A 50 mm vacuum cup needs its soft body. Five thousand a year go to press lines, where they work in drawing oil at 10 to 60 °C.

The body is carried by a metal insert; measure from that insert's bare lower face. Its flange is 31 mm in diameter to a height of 3.5 mm and narrows to a 25 mm foot at 7 mm. A rib of 33.4 mm diameter stands out between 1.2 and 2.7 mm, and a 6 mm air hole ends in the foot. The space below the face belongs to the spanner.

Required at -0.6 bar: 53 N of suction, and 26.5 N of payload held at rest on a firm stop. The cup takes up 10 mm of height and 10 degrees of tilt. When gripping, it must fit a clear patch 65 mm across.

With only 53 N to pull, the fold can be thin: 1 to 1.1 mm in the cones and 1.3 mm at the lip's root. Folded flat, three layers make about 3.5 mm. They fit in the 5.8 mm between the floor of the gap round the support and the tops of its studs, so the sheet can reach the studs.

That gives a stroke of 12.5 mm, more than the 9.1 mm that 10 degrees of tilt takes across the 51.5 mm sealing circle. Flattened, the lip is about 57 mm across, inside the 65 mm patch.

The collar is 39 mm across and covers the insert's rib by 2.8 mm. NBR is transfer moulded round the metal and bonds to it in the cure.

Each of the 24 tread rows has four small lugs, from 0.6 mm high down to 0.2 mm. Beyond them, a groove 0.3 mm deep with eight branches leads oil away from the sealing edge.

The part in build123d (millimetres):

```python
"""Cup 50."""

import math
from dataclasses import dataclass
from build123d import *

@dataclass(frozen=True)
class Port:
    """Female pipe thread to ISO 228-1, and the hexagon round it."""

    name: str
    major: float
    minor: float
    pitch: float
    depth: float  # to the floor
    relief_d: float  # thread relief
    air_d: float  # reamed hole in the floor
    hex_af: float
    corner_d: float  # the hexagon's corners are turned off


@dataclass(frozen=True)
class Insert:
    port: Port
    hex_h: float  # higher than an open-ended spanner is thick
    flange_d: float
    flange_h: float
    foot_d: float  # flat that backs the support
    rib_w: float  # ring rib that locks into the collar


G38 = Port("G3/8", major=16.662, minor=14.95, pitch=1.337, depth=15, relief_d=17, air_d=6, hex_af=22, corner_d=24.5)
INSERT_M = Insert(G38, hex_h=10.5, flange_d=31, flange_h=7, foot_d=25, rib_w=1.2)  # cups 50 to 80
RIB_FROM, RIB_TO = 1.2, 2.7  # above the flange's bare face
FLARE_FROM = 3.5  # where the flange starts to narrow to its foot
FOOT_R = 2
RIB_R = 0.4  # no sharp edge cuts the rubber


@dataclass(frozen=True)
class Fold:
    """Walls and hinges of the bellows.

    Supple at neck and waist, it closes with enough pull left to keep the rated payload on the support's studs.
    The mean wall stays under 3, so that the fold strips off the mould's core.
    """

    lower: tuple  # wall of the cone on the collar: at the neck, and at the crest
    upper: tuple  # wall of the cone under the lip: at the crest, and at the waist
    lip: float  # wall at the lip's root, measured along the centre line
    waist: float  # from the throat out to the corner that the waist's radius rounds
    waist_hinge: float  # radius outside the waist
    crest_hinge: float  # radius inside the crest: the closed fold keeps an open loop there
    root_hinge: float  # radii in the gap between fold and support
    root_h: float  # floor of that gap, which the waist sinks into
    ring: float = 0  # height at the throat of a ring inside the waist, which holds it wide and round under full pull


@dataclass(frozen=True)
class Body:
    """Half section of a cup. A size in _h stands above the collar's end, one in _drop lies below the lip plane."""

    insert: Insert
    fold: Fold
    height: float  # mounting face to lip plane
    stroke: float  # lip plane to the studs of the support
    lip_d: float
    seal_d: float
    rim: float  # upright edge of the lip
    bead: float  # sealing edge, proud of the dish
    dome: float  # shoulder on the lip's back, proud of a straight cone
    throat_d: float
    throat_drop: float
    crest_d: float
    crest_drop: float
    crest_land: float
    neck_d: float
    neck_h: float
    collar_d: float
    collar_h: float
    support_d: float
    stud: float  # height of the support's studs, and of the air's way between them
    bore_d: float
    blend: float  # the edges of collar, crest, throat and rim are rounded in proportion to it

    @property
    def top(self):
        return self.height - self.insert.hex_h

    @property
    def bead_r(self):
        return self.seal_d / 2 - self.bead

    @property
    def waist(self):
        r = self.throat_d / 2 + self.fold.waist
        return Vector(r, self.dish_z(r) - self.fold.lip)

    @property
    def shoulder(self):
        rim = Vector(self.lip_d / 2, self.top - self.rim)
        return self.waist + (rim - self.waist) * SHOULDER_AT - Vector(0, self.dome)

    @property
    def crest_z(self):
        return self.top - self.crest_drop

    @property
    def pad_z(self):
        return self.top - self.stroke - self.stud

    def dish_z(self, r):
        """Height of the lip's working face at radius r."""
        slope = (self.throat_drop - self.bead) / (self.bead_r - self.throat_d / 2)
        return self.top - self.bead - slope * (self.bead_r - r)


FOLD_50 = Fold((1, 1.1), (1.1, 1.1), lip=1.3, waist=1, waist_hinge=1.2, crest_hinge=1.5, root_hinge=1.5, root_h=8.2)
BODY_50 = Body(INSERT_M, FOLD_50, height=37, stroke=12.5, lip_d=53.5, seal_d=51.5, rim=1.5, bead=0.5, dome=0.4,
               throat_d=25, throat_drop=7, crest_d=40, crest_drop=14.5, crest_land=1,
               neck_d=34.5, neck_h=8.2, collar_d=39, collar_h=7, support_d=20.5, stud=2, bore_d=8, blend=0.7)
SUPPORT_DRAFT = 4  # degrees
RING_SLOPE, RING_R = 20, 2  # underside of the waist's ring, which rides over the mould's core: degrees, root radius
SHOULDER_AT = 0.85  # of the way from waist to rim
BACK_RIBS = 12  # on the back of each domed lip; two lie in the seam
BACK_RIB_SPAN = (0.15, 0.85, 1)  # start, peak and end, of the way from waist to shoulder: the peak lies outside the crest
BACK_RIB_H = 0.008  # in lip diameters; so low that the mould's ring slides off sideways
BACK_RIB_FLANK = 10  # degrees to the lip's back, for the same reason
SEAM_W, SEAM_H = 0.4, 0.15  # line that the mould's split ring leaves


@dataclass(frozen=True)
class Ring:
    """Lugs, studs or channels evenly spaced round the centre line; each runs from radius inner to outer."""

    form: str
    count: int
    first: float  # angle from the seam
    inner: float
    outer: float
    width: float


@dataclass(frozen=True)
class Tread:
    lugs: tuple  # the rings of one row, from the throat outward
    high: tuple  # lug height at the throat end and at the rim end
    grooves: tuple = ()  # oil grooves: inner and outer radius
    branches: Ring | None = None  # drain the oil groove toward the throat
    lands: Ring | None = None  # interrupt the oil grooves
    depth: float = 0.3  # of the grooves
    rim_lines: tuple = ()  # fine grooves round the rim, below the lip plane


def rows(count, first, *lugs):
    """Rings that stand in line, as radial rows; each lug is (form, inner, outer, width)."""
    return tuple(Ring(form, count, first, inner, outer, width) for form, inner, outer, width in lugs)


ROWS, BRANCHES = 24, 8
VEE, NOTCH = 0.4, 0.3  # depth of a lug's point and of the notch in its tail, in widths
STUD_CORNER = 0.1  # in widths
EYE = 0.35  # dimple in a round stud, in widths
RIM_LINE = 0.3  # depth of its vee
TREAD_50 = Tread(rows(ROWS, 11.5, ("shield", 13.4, 15.1, 1.7), ("shield", 15.8, 17.5, 1.7), ("shield", 18.1, 19.7, 1.5),
                      ("arrow", 20.4, 21.7, 1.3)),
                 high=(0.6, 0.2), grooves=((22.3, 23.2),), branches=Ring("oblong", BRANCHES, 34, 19.5, 23, 0.8))
STUDS_50 = (*rows(8, 39, ("crescent", 4.8, 6.9, 2.8), ("eye", 7.2, 9.9, 2.7)), Ring("oblong", 8, 16.5, 7.3, 9.8, 1.7))


def half_section(corners):
    """Sketch in the xz plane through corners, each (radius from the centre line, height, fillet)."""
    with BuildSketch(Plane.XZ) as section:
        with BuildLine():
            FilletPolyline([c[:2] for c in corners], radius=[c[2] for c in corners], close=True)
        make_face()
    return section.sketch


def flange_section(insert):
    """The buried part of an insert: ring rib, flare and foot."""
    edge = insert.flange_d / 2
    rib = edge + insert.rib_w
    return half_section([
        (0, 0, 0),
        (edge, 0, 0),
        (edge, RIB_FROM, RIB_R),
        (rib, RIB_FROM, RIB_R),
        (rib, RIB_TO, RIB_R),
        (edge, RIB_TO, RIB_R),
        (edge, FLARE_FROM, 0),
        (insert.foot_d / 2, insert.flange_h, FOOT_R),
        (0, insert.flange_h, 0),
    ])


def outside(b, proud=0):
    """Corners of the outside, from the collar's end up to the crest."""
    edge = b.blend / 2
    return [
        (b.collar_d / 2 + proud, 0, 0),
        (b.collar_d / 2 + proud, b.collar_h, 2 * b.blend),
        (b.neck_d / 2 + proud, b.neck_h, b.fold.lower[0]),
        (b.crest_d / 2 + proud, b.crest_z - b.crest_land / 2, edge),
        (b.crest_d / 2 + proud, b.crest_z + b.crest_land / 2, edge),
    ]


def inner_face(start, end, walls):
    """Two points on the inside of a cone that runs from start to end outside, and has these walls there."""
    inward = (end - start).normalized().rotate(Axis.Z, 90)
    return start + inward * walls[0], end + inward * walls[1]


def crossing(first, second):
    """Where two lines meet; each is given by two points."""
    (a, b), (c, d) = first, second
    point = a + (b - a) * ((c - a).cross(d - c).Z / (b - a).cross(d - c).Z)
    return point.X, point.Y


def under_throat(b, upper):
    """Corners from the throat to the inside of the upper cone: one bend, or the underside of the waist's ring."""
    fold, throat = b.fold, b.throat_d / 2
    if not fold.ring:
        return [(*crossing(upper, (Vector(throat, 0), Vector(throat, b.top))), fold.upper[1] + fold.waist_hinge)]
    edge = Vector(throat, b.top - b.throat_drop - fold.ring)
    underside = (edge, edge + Vector(1, 0).rotate(Axis.Z, -RING_SLOPE))
    return [(edge.X, edge.Y, b.blend / 2), (*crossing(upper, underside), RING_R)]


def inside(b):
    """Corners of the inside, from under the throat down to the foot of the support."""
    fold = b.fold
    neck, crest_from, crest_to = (Vector(corner[:2]) for corner in outside(b)[2:])
    lower, upper = inner_face(neck, crest_from, fold.lower), inner_face(crest_to, b.waist, fold.upper)
    foot = b.support_d / 2 + (b.pad_z - fold.root_h) * math.tan(math.radians(SUPPORT_DRAFT))
    return [
        *under_throat(b, upper),
        (*crossing(upper, lower), fold.crest_hinge),
        (*crossing(lower, (Vector(0, fold.root_h), Vector(foot, fold.root_h))), fold.root_hinge),
        (foot, fold.root_h, fold.root_hinge),
    ]


def cup_section(b):
    """The rubber: up the outside from the collar to the rim, and down the inside to the bore."""
    lip, bore, edge = b.lip_d / 2, b.bore_d / 2, b.blend / 2
    shoulder = [(b.shoulder.X, b.shoulder.Y, 0)] if b.dome else []
    return half_section([
        (bore, 0, 0),
        *outside(b),
        (b.waist.X, b.waist.Y, b.fold.waist_hinge),
        *shoulder,
        (lip, b.top - b.rim, 0),
        (lip, b.top, edge),
        (b.seal_d / 2, b.top, 0),  # sealing edge
        (b.bead_r, b.top - b.bead, 0),
        (b.throat_d / 2, b.top - b.throat_drop, edge),
        *inside(b),
        (b.support_d / 2, b.pad_z, 0),  # support, which ends the stroke
        (bore, b.pad_z, 0),
    ])


def seam(b):
    """The fine upright line on collar and fold where the mould's ring is split."""
    proud, sunk = outside(b, SEAM_H), outside(b, -SEAM_W)
    corners = [*proud, (b.waist.X + SEAM_H, b.waist.Y, 0), (b.waist.X - SEAM_W, b.waist.Y, 0), *reversed(sunk)]
    with BuildPart() as line:
        extrude(half_section(corners), SEAM_W / 2, both=True)
    return line.part


def back_rib(b):
    """One rib on the back of the lip: a low ridge that swells toward the shoulder. Its base lies in the rubber."""
    high = BACK_RIB_H * b.lip_d
    sunk = high / 2
    half = (high + sunk) / math.tan(math.radians(BACK_RIB_FLANK))
    start, peak, end = (b.waist + (b.shoulder - b.waist) * share for share in BACK_RIB_SPAN)
    with BuildPart() as rib:
        with BuildSketch(Plane.YZ.offset(peak.X)) as ridge:
            Polygon((0, peak.Y - high), (half, peak.Y + sunk), (-half, peak.Y + sunk), align=None)
        loft([Vertex(start.X, 0, start.Y + sunk), ridge.sketch, Vertex(end.X, 0, end.Y + sunk)], ruled=True)
    return rib.part


def lug_outline(ring, corner=0):
    """One lug on the x axis; its point or round end looks at the centre. corner: its fillets, in widths."""
    inner, outer, half = ring.inner, ring.outer, ring.width / 2
    shoulder = inner + VEE * ring.width / (2 if ring.form == "block" else 1)
    notch = [(outer - NOTCH * ring.width, 0)] if ring.form in ("chevron", "crescent") else []
    with BuildSketch() as lug:
        if ring.form in ("arrow", "chevron", "shield", "crescent", "block"):
            with BuildLine():
                if ring.form in ("arrow", "chevron"):
                    Polyline((shoulder, half), (inner, 0), (shoulder, -half))
                else:
                    ThreePointArc((shoulder, half), (inner, 0), (shoulder, -half))
                Polyline((shoulder, -half), (outer, -half), *notch, (outer, half), (shoulder, half))
            make_face()
            if corner:
                fillet(lug.vertices(), corner * ring.width)
        elif ring.form == "arc":
            Circle(outer)
            Circle(inner, mode=Mode.SUBTRACT)
            Rectangle(2 * outer, ring.width, align=(Align.MIN, Align.CENTER), mode=Mode.INTERSECT)
        else:
            with Locations(((inner + outer) / 2, 0)):
                if ring.form == "oblong":
                    SlotOverall(outer - inner, ring.width)
                elif ring.form == "bar":
                    Rectangle(outer - inner, ring.width)
                else:
                    Circle(half)
                if ring.form == "eye":
                    Circle(EYE * half, mode=Mode.SUBTRACT)
    return lug.sketch


def pattern(rings, z=0):
    """All the studs or channels of these rings, as a sketch at height z."""
    with BuildSketch(Plane.XY.offset(z)) as sketch:
        for ring in rings:
            one = lug_outline(ring, STUD_CORNER)
            with PolarLocations(0, ring.count, ring.first):
                add(one)
    return sketch.sketch


def layer(b, inner, outer, below, above):
    """Section of a layer that follows the dish; above: its height at the inner and at the outer radius."""
    return half_section([
        (inner, b.dish_z(inner) - below, 0),
        (outer, b.dish_z(outer) - below, 0),
        (outer, b.dish_z(outer) + above[1], 0),
        (inner, b.dish_z(inner) + above[0], 0),
    ])


def tread_row(b, tread):
    """One row of lugs. They fade toward the rim, so that the sealing edge touches first."""
    inner, outer = tread.lugs[0].inner - b.blend, tread.lugs[-1].outer + b.blend
    with BuildPart() as row:
        for lug in tread.lugs:
            extrude(lug_outline(lug), b.top + b.rim)
        extrude(layer(b, inner, outer, tread.depth, tread.high), inner, both=True, mode=Mode.INTERSECT)
    return row.part


def oil_grooves(b, tread):
    """Ring grooves inside the sealing band, with their branches or interruptions."""
    with BuildPart() as grooves:
        with BuildSketch():
            for inner, outer in reversed(tread.grooves):
                Circle(outer)
                Circle(inner, mode=Mode.SUBTRACT)
            if tread.branches:
                add(pattern([tread.branches]))
            if tread.lands:
                add(pattern([tread.lands]), mode=Mode.SUBTRACT)
        extrude(amount=b.top + b.rim)
        revolve(layer(b, b.throat_d / 2, b.bead_r, tread.depth, (b.bead, b.bead)), Axis.Z, mode=Mode.INTERSECT)
    return grooves.part


b = BODY_50
tread = TREAD_50
studs = STUDS_50

with BuildPart() as cup:
    # collar, fold, lip and support, round the room of the insert's flange
    revolve(cup_section(b), Axis.Z)
    revolve(flange_section(b.insert), Axis.Z, mode=Mode.SUBTRACT)
    if tread.rim_lines:
        with BuildSketch(Plane.XZ):
            with Locations([(b.lip_d / 2, b.top - drop) for drop in tread.rim_lines]):
                RegularPolygon(RIM_LINE, 4)
        revolve(axis=Axis.Z, mode=Mode.SUBTRACT)
    # mould seam, and ribs that stiffen the lip
    line = seam(b)
    with PolarLocations(0, 2):
        add(line)
    if b.dome:
        rib = back_rib(b)
        with PolarLocations(0, BACK_RIBS):
            add(rib)
    # studs of the support: the sheet rests on them, and air passes between them to the bore
    extrude(pattern(studs, b.pad_z), b.stud)
    # tread of the lip
    if tread.grooves:
        add(oil_grooves(b, tread), mode=Mode.SUBTRACT)
    row = tread_row(b, tread)
    with PolarLocations(0, tread.lugs[0].count, tread.lugs[0].first):
        add(row)

result = cup.part
```
